Each terminal of our 12-to-24 V converter needs a conductor from a clamped bare cable to the circuit board; 80,000 a year. Heights run from the board's top, depths back from the clamping screw's axis, in mm.

- M4 screw: its tip presses at height 12.8.
- Cage: a closed frame, 5.8 wide inside, from depth -3.7 to 3.7. It slides on from the front and pinches the cable against height 11.2, under the screw.
- Plastic body, entered from below: two facing slots, 7.9 across, centred at depth 6.1, narrowing to 1.52 at their closed tops, height 9.9. Between them, 5.6 wide is free to depth 7.7.
- Board, 1.6 thick: slot 7 x 2.2 at depth 6.1. The metal case lies 5 below.

Loads are 34 A, 1.5 kN of clamping and 100 N of screwdriver push. Keep 2 from the case and the next pole, 10 to the side. Expect salt spray.

The narrowest section is the tongue, 5.4 x 1.6 mm: 34 A / 8.64 mm² = 3.9 A/mm². It has 0.2 mm a side in the cage.

Screw and cable squeeze the tongue from opposite faces, so the clamping force doesn't bend it. The screwdriver's push does: 100 N x 6.1 mm / 2.3 mm³ = 265 MPa where the tongue meets the leg. Annealed brass or copper would yield, so the bar is stamped and bent from three-quarter hard C260 strip. Tin plating takes solder and resists salt.

The bend's 1.3 mm inside radius starts 0.3 mm behind the cage, which therefore closes on flat metal. The leg widens to 7.8 mm to reach the body's slots, whose tops grip it with 0.08 mm of interference. That leaves 2.2 mm to the next bar. 

A 6 mm blade with chamfered corners passes through the board for soldering. It ends 2 mm below, 3 mm clear of the case.

CAD program (CadQuery, mm):

```python
"""Current bar. Heights run from the board's top; y runs back from the terminal's front face, with the clamping screw's axis at y = 7.9."""

import cadquery as cq

CAGE_FLOOR, RIDGE, LIFT = 4.9, 0.3, 6  # height of the open cage's floor, the ridge on it, and the lift that brings the ridge up to the tongue
BAR_T = 1.6
BAR_R = 1.3
TONGUE_W = 5.4
TONGUE_Y = 4.4
LEG_W = 7.8
LEG_Y = 13.2
LEG_R = 0.5
BLADE_W = 6
BLADE_L = 3.6
BLADE_TIP = 0.6
DIMPLE_D, DIMPLE_H, DIMPLE_X, DIMPLE_Z = 1.5, 0.7, 2, 7.3  # their height behind the bar
TONGUE_Z = CAGE_FLOOR + RIDGE + LIFT
LEG_H = TONGUE_Z - BAR_R


def front(y):
    """An upright plane at y that faces the terminal end."""
    return cq.Workplane("XZ", origin=(0, y, 0))


def dimples(y):
    """The pair of dimple cylinders that start at y and run to the back."""
    return (
        front(y)
        .pushPoints([(-DIMPLE_X, DIMPLE_Z), (DIMPLE_X, DIMPLE_Z)])
        .circle(DIMPLE_D / 2)
        .extrude(-DIMPLE_H)
    )


strip = (
    cq.Workplane("YZ")
    .moveTo(TONGUE_Y, TONGUE_Z)
    .lineTo(TONGUE_Y, TONGUE_Z + BAR_T)
    .lineTo(LEG_Y - BAR_R, TONGUE_Z + BAR_T)
    .tangentArcPoint((LEG_Y + BAR_T, LEG_H), relative=False)
    .lineTo(LEG_Y + BAR_T, 0)
    .lineTo(LEG_Y, 0)
    .lineTo(LEG_Y, LEG_H)
    .tangentArcPoint((LEG_Y - BAR_R, TONGUE_Z), relative=False)
    .close()
    .extrude(TONGUE_W / 2, both=True)
)

leg = (
    front(LEG_Y)
    .center(0, LEG_H / 2)
    .rect(LEG_W, LEG_H)
    .extrude(-BAR_T)
    .edges("|Y")
    .fillet(LEG_R)
)

blade = (
    front(LEG_Y)
    .rect(BLADE_W, 2 * BLADE_L)
    .extrude(-BAR_T)
    .edges("|Y")
    .edges("<Z")
    .chamfer(BLADE_TIP)
)

result = (
    strip.union(leg)
    .union(blade)
    .cut(dimples(LEG_Y))
    .union(dimples(LEG_Y + BAR_T))
)
```
